Carries a robot's tilting wrist head. Datum: tilt axis y crosses roll axis x.

- Roll reducer, at x = 293: disc 150, 12 M12 on 122.
- Tilt reducer: body 142, flange 168, 32 M6 on 154, seat y = −126; its back is at y = −150.
- Head bearing 100 x 125 x 13, outer face y = 112.
- Head: 152 wide, radius 78; its 146 mm nose swings ±130° from −x.
- On the nose: tool flange 160 across, 169 to 185 from the tilt axis; from 185 on the gun's plate, 200 across its narrow side, which is turned to the fork at full tilt.
- Gear-shaft housings, 72 across, four M5 on 84: x = 219.5 from y = −150; x = 187.5 from y = 112. Inner shaft bearing 15 x 35 x 11 ends at x = 139.5.
- Belt covers on both sides: M5 at x 112, z ±57 and x 256, z ±47. Belt rollers: M8 at z = 10, x 140 (near), 99 (far).
- Gauge pins, 6 mm: for roll along x at y = −135.5, z = 0; for tilt along y at x = 0, z = 70.

Gears need an oil space that fills and drains. Tilt torque 2,050 N m, 2,500 peak. 300 yearly.

The fork is two legs, a gear case and a flange in one, so I cast it in A356. Sand cores suit 300 a year and form the closed oil space, 82 mm across at the root and 124 mm high inside. Root and both sides are milled.

The legs stand 156 mm apart, which leaves 2 mm each side of the head. The mouth's flanks slope back so that the nose can swing to 130°. The oil space ends in a cone that follows these flanks and keeps metal between oil and mouth.

The nose clears a round root, but what it carries does not: at 130° the tool flange would touch the root, and the gun's plate would cut 10 mm into it. So the root is flat above and below, at z = ±74 from the mouth to x = 216, and the core at z = ±62 over its whole length. The edge of the plate comes down to z = 77.4, which leaves 3 mm of air, and the wall is 12 mm.

The legs are 130 mm high at the waist. Round the tilt reducer the leg is a ring of 168 mm outside and 142 inside, only 13 mm thick. I estimate 86 MPa there at the peak of 2,500 N m, to be tested. It must therefore not be reversed at peak torque on every move; a thicker ring would make the wrist wider.

Threads for M14 x 1.5 plugs above and below are there to fill and drain the oil. The drain is at x = 240, on a spot-faced flat, and goes through to the floor of the oil space at z = −62. Under the fill plug, at x = 276, it would open at z = −41, and with the roll axis level 21 mm of oil would stay.

The part in FreeCAD (millimetres):

```python
"""Fork."""

import math
import FreeCAD as App
import Part
from FreeCAD import Vector

X, Y, Z = Vector(1, 0, 0), Vector(0, 1, 0), Vector(0, 0, 1)
ORIGIN = Vector(0, 0, 0)
PITCH = {5: 0.8, 6: 1, 8: 1.25, 12: 1.75, 14: 1.5}       # M14 is the fine thread of the screw plugs
DRILL_POINT = 118
LEAD_IN = 0.8                   # chamfer of milled seats
RING_PLAY = 0.025               # the bearings' outer rings slide into seats this much over size, G7, and are bonded
B6202 = dict(outside=35, width=11)
B6820 = dict(outside=125, width=13)
OIL_PLUG = 14
WRIST_GAUGE = 6


def at(point, way):
    """The placement at a point that turns Z to a way."""
    return App.Placement(point, App.Rotation(Z, way))


def circle(centre, way, diameter, count):
    """The places of a screw circle, about X or Y."""
    return [centre + App.Rotation(way, (180 + 360 * k) / count).multVec(Z * (diameter / 2)) for k in range(count)]


def oblong(u0, u1, v0, v1, radius=0):
    return [(u, v, radius) if radius else (u, v) for u, v in ((u0, v0), (u1, v0), (u1, v1), (u0, v1))]


def outline(corners, origin, u_dir, v_dir):
    """A face through corners (u, v) or (u, v, radius)."""
    points = [origin + u_dir * corner[0] + v_dir * corner[1] for corner in corners]
    bends = []
    for i, corner in enumerate(corners):
        point = points[i]
        if len(corner) == 2:
            bends.append((point, None, point))
            continue
        radius = corner[2]
        before = (points[i - 1] - point).normalize()
        after = (points[(i + 1) % len(points)] - point).normalize()
        half = before.getAngle(after) / 2
        reach = radius / math.tan(half)
        middle = point + (before + after).normalize() * (radius / math.sin(half) - radius)
        bends.append((point + before * reach, middle, point + after * reach))
    edges = []
    for i, (start, middle, end) in enumerate(bends):
        last = bends[i - 1][2]
        if last.distanceToPoint(start) > 1e-6:
            edges.append(Part.LineSegment(last, start).toShape())
        if middle is not None:
            edges.append(Part.Arc(start, middle, end).toShape())
    return Part.Face(Part.Wire(edges))


def slab(corners, y, thickness):
    """Extrudes corners (x, z) from y toward -y."""
    return outline(corners, Y * y, X, Z).extrude(-Y * thickness)


def turned(section, way=Z, across=-X, centre=ORIGIN):
    """Revolves a section of (radius, length) corners about an axis; the seam lies across."""
    return outline(section, centre, across, way).revolve(centre, way, 360)


def placed(section, spots, out):
    """What a row of equal holes or seats takes away."""
    solid = turned(section)
    tools = []
    for spot in spots:
        tool = solid.copy()
        tool.Placement = at(spot, out)
        tools.append(tool)
    return tools


def hole(spots, out, d, depth):
    """Drilled or cut through."""
    return placed(oblong(0, d / 2, -depth, 0), spots, out)


def recess(spots, out, d, depth):
    """Milled round, with a flat floor."""
    return placed(oblong(0, d / 2, -depth, 0), spots, out)


def seat(spots, out, d, depth):
    """The same, finished to fit, with a lead-in."""
    r = d / 2
    return placed([(0, 0), (r + LEAD_IN, 0), (r, -LEAD_IN), (r, -depth), (0, -depth)], spots, out)


def blind(spots, out, d, depth, pilot, deep):
    """A hole over a deeper or smaller pilot hole with a drill point."""
    r, small = d / 2, pilot / 2
    section = [(0, 0), (r, 0), (r, -depth), (small, -depth)]
    if deep > depth:
        section.append((small, -deep))
    section.append((0, -deep - small / math.tan(math.radians(DRILL_POINT / 2))))
    return placed(section, spots, out)


def tapped(spots, out, d, depth):
    return blind(spots, out, d, depth, d - PITCH[d], depth + 3 * PITCH[d])


def reamed(spots, out, d, depth):
    return blind(spots, out, d, depth, d - 0.2, depth)


ROLL_GEAR = dict(output=150, output_screws=(122, 12))
TILT_GEAR = dict(flange=168, body=142, flange_from=60, length=84, case_screws=(154, 32))
ROOT_X, ROOT_PILOT = 297, 4
ROLL_FACE = ROOT_X - ROOT_PILOT
TAB_T = 15
TAB_Y = 128
ROLL_GAUGE_Y = TAB_Y + TAB_T / 2
FORK_HALF, FORK_GAP, FORK_BOSS_R, FORK_WAIST, FORK_HEEL = 112, 78, TILT_GEAR["flange"] / 2, 65, 22
FORK_BLEND = 50
TILT_FACE = 66
TILT_SEAT, NEAR_DECK = TILT_FACE + TILT_GEAR["flange_from"], TILT_FACE + TILT_GEAR["length"]      # the near side lies flush with the tilt reducer's back
MITRE_BACK = 48
BELT_PITCH = 8
WRIST_TEETH = 25
BELTS = {"A5 belt": 640, "A6 belt": 576}
BELT_SLACK = 1
ROLLER_THROW = 5
ROLLER_LIFT = 10
TILT_STATION, TURN_STATION = [(BELTS[name] - BELT_SLACK - WRIST_TEETH * BELT_PITCH) / 2 for name in ("A5 belt", "A6 belt")]       # the cross shafts
STATIONS = [(TILT_STATION, -Y, NEAR_DECK), (TURN_STATION, Y, FORK_HALF)]
TILT_ROLLER, TURN_ROLLER = Vector(135, -NEAR_DECK, ROLLER_LIFT), Vector(94, FORK_HALF, ROLLER_LIFT)
ROOT_SECTION = [(0, 125), (62, 125), (109, 252, 40), (109, ROOT_X), (0, ROOT_X)]
# the room in the root is a cone and a rounded end, which meet where the rounding begins
ROOM_SLOPE = math.atan2(254 - 166, 88 - 55)
ROOM_REACH = 8 / math.tan(ROOM_SLOPE / 2)
ROOM_JOINT = (88 - ROOM_REACH * math.cos(ROOM_SLOPE), 254 - ROOM_REACH * math.sin(ROOM_SLOPE))
ROOT_ROOM = [(0, 166), (55, 166, 6), ROOM_JOINT, (0, ROOM_JOINT[1])]
ROOT_ROOM_END = [(0, ROOM_JOINT[1]), ROOM_JOINT, (88, 254, 8), (0, 254)]
ROOT_FLAT, CORE_FLAT = [(125, 74), (216, 74, 10), (216, 110), (125, 110)], 62      # root and core are flat above and below, so that the gun's plate clears them at full tilt
FORK_MOUTH = [(-100, -110), (185, -110), (115, -10, 20), (115, 10, 20), (185, 110), (-100, 110)]
FORK_POCKETS, FORK_POCKET_DEPTH = [(123, 163, -46, -6, 10), (123, 163, 26, 48, 10)], 58
GEAR_ROOM, GEAR_ROOM_END, GEAR_ROOM_CONE = 82, TURN_STATION - MITRE_BACK, 17      # the room ends in a cone, which follows the flanks of the mouth
GEAR_ROOM_SECTION = [(0, GEAR_ROOM_END), (GEAR_ROOM / 2 - GEAR_ROOM_CONE, GEAR_ROOM_END), (GEAR_ROOM / 2, GEAR_ROOM_END + GEAR_ROOM_CONE), (GEAR_ROOM / 2, ROOT_X), (0, ROOT_X)]
CARTRIDGE_D = 72
CARTRIDGE_CIRCLE = 84
CARTRIDGE_SEAT = 66
COVER_SCREWS = [(x, z) for x, half in ((112, 57), (256, 47)) for z in (-half, half)]      # clear of the tilt reducer, the belts and the gear-shaft housings
TILT_GAUGE = Z * 70
DRAIN, FILL = Vector(240, 0, -99), Vector(276, 0, 109)      # the drain, under the floor of the oil space, and the fill
NEAR_CENTRE, FAR_CENTRE = Vector(TILT_STATION, -NEAR_DECK, 0), Vector(TURN_STATION, FORK_HALF, 0)
FORK_CUTS = dict(
    pilot=seat([X * ROOT_X], X, ROLL_GEAR["output"], ROOT_PILOT),
    root=tapped(circle(X * ROLL_FACE, X, *ROLL_GEAR["output_screws"]), X, 12, 26),
    roll_gauge=reamed([Vector(ROOT_X - 1, -ROLL_GAUGE_Y, 0)], X, WRIST_GAUGE, 12),
    bearing=seat([X * GEAR_ROOM_END], X, B6202["outside"] + RING_PLAY, B6202["width"]),
    relief=recess([X * (GEAR_ROOM_END - B6202["width"])], X, 28, 2),
    reducer_face=recess([-Y * NEAR_DECK], -Y, TILT_GEAR["flange"] + 1, NEAR_DECK - TILT_SEAT),
    reducer_seat=seat([-Y * TILT_SEAT], -Y, TILT_GEAR["body"], TILT_SEAT - FORK_GAP),
    reducer=tapped(circle(-Y * TILT_SEAT, -Y, *TILT_GEAR["case_screws"]), -Y, 6, 20),
    trunnion_seat=seat([Y * FORK_HALF], Y, B6820["outside"] + RING_PLAY, B6820["width"]),
    trunnion_way=recess([Y * FORK_HALF], Y, 117, FORK_HALF - FORK_GAP),
    tilt_gauge=hole([TILT_GAUGE + Y * FORK_HALF], Y, WRIST_GAUGE, FORK_HALF - FORK_GAP),
    near_seat=seat([NEAR_CENTRE], -Y, CARTRIDGE_D, CARTRIDGE_SEAT + 1),
    near=tapped(circle(NEAR_CENTRE, -Y, CARTRIDGE_CIRCLE, 4), -Y, 5, 14),
    far_seat=seat([FAR_CENTRE], Y, CARTRIDGE_D, CARTRIDGE_SEAT + 1),
    far=tapped(circle(FAR_CENTRE, Y, CARTRIDGE_CIRCLE, 4), Y, 5, 14),
    near_roller=tapped([TILT_ROLLER + X * ROLLER_THROW], -Y, 8, 20),
    far_roller=tapped([TURN_ROLLER + X * ROLLER_THROW], Y, 8, 20),
    near_cover=tapped([Vector(x, -NEAR_DECK, z) for x, z in COVER_SCREWS], -Y, 5, 12),
    far_cover=tapped([Vector(x, FORK_HALF, z) for x, z in COVER_SCREWS], Y, 5, 12),
    drain_face=recess([DRAIN - Z * 10], -Z, 24, 10),
    drain=tapped([DRAIN], -Z, OIL_PLUG, 14), drain_way=hole([DRAIN + Z * 18], -Z, 8, 21),
    fill=tapped([FILL], Z, OIL_PLUG, 14), fill_way=hole([FILL - Z * 18], Z, 8, 52))


def fork_side():
    """The side view of the fork: a round boss, blended into the waist."""
    def spot(x, z):
        return Vector(x, FORK_HALF, z)

    def arc(a, b, c):
        return Part.Arc(spot(*a), spot(*b), spot(*c)).toShape()

    def line(a, b):
        return Part.LineSegment(spot(*a), spot(*b)).toShape()

    # the blend's centre, and where it touches the boss
    span, cz = FORK_BOSS_R + FORK_BLEND, FORK_WAIST + FORK_BLEND
    cx = math.sqrt(span ** 2 - cz ** 2)
    tx, tz = cx * FORK_BOSS_R / span, cz * FORK_BOSS_R / span
    half = math.atan2(cx, cz) / 2
    mx, mz = cx - FORK_BLEND * math.sin(half), cz - FORK_BLEND * math.cos(half)
    end, w, h = ROOT_X - 1, FORK_WAIST, FORK_HEEL
    c = h * (1 - math.sqrt(0.5))
    return Part.Face(Part.Wire([
        arc((tx, tz), (-FORK_BOSS_R, 0), (tx, -tz)),
        arc((tx, -tz), (mx, -mz), (cx, -w)),
        line((cx, -w), (end - h, -w)),
        arc((end - h, -w), (end - c, c - w), (end, h - w)),
        line((end, h - w), (end, w - h)),
        arc((end, w - h), (end - c, w - c), (end - h, w)),
        line((end - h, w), (cx, w)),
        arc((cx, w), (mx, mz), (tx, tz))]))


def fork_body():
    room = turned(ROOT_ROOM, X, Y).fuse(turned(ROOT_ROOM_END, X, -Z))
    room = room.common(Part.makeBox(ROOT_X, 2 * FORK_HALF, 2 * CORE_FLAT, Vector(0, -FORK_HALF, -CORE_FLAT)))
    for (station, way, deck), across in zip(STATIONS, (X, -X)):
        start = GEAR_ROOM / 2 - 4
        room = room.cut(turned(oblong(0, CARTRIDGE_CIRCLE / 2 + 6, start, start + deck), way, across, X * station))

    fork = fork_side().extrude(-Y * (FORK_HALF + NEAR_DECK))
    fork = fork.fuse(turned(ROOT_SECTION, X, Y)).removeSplitter()
    tools = [slab([(corner[0], side * corner[1], *corner[2:]) for corner in ROOT_FLAT], FORK_GAP, 2 * FORK_GAP) for side in (-1, 1)]
    tools.append(slab(FORK_MOUTH, FORK_GAP, 2 * FORK_GAP))
    tools.append(Part.makeBox(182, NEAR_DECK - TILT_SEAT, 240, Vector(-120, -NEAR_DECK, -120)))
    tools.append(turned(GEAR_ROOM_SECTION, X, -Z))
    tools.append(room)
    for pocket in FORK_POCKETS:
        tools.append(slab(oblong(*pocket), FORK_POCKET_DEPTH - NEAR_DECK, FORK_POCKET_DEPTH))
    for station, way, deck in STATIONS:
        tools.append(Part.makeCylinder((CARTRIDGE_D + 4) / 2, deck - CARTRIDGE_SEAT, X * station, way))
    for tool in tools:
        fork = fork.cut(tool)
    return fork.removeSplitter()


piece = fork_body()
for cuts in FORK_CUTS.values():
    piece = piece.cut(cuts)

result = piece.removeSplitter()
Part.show(result)
```
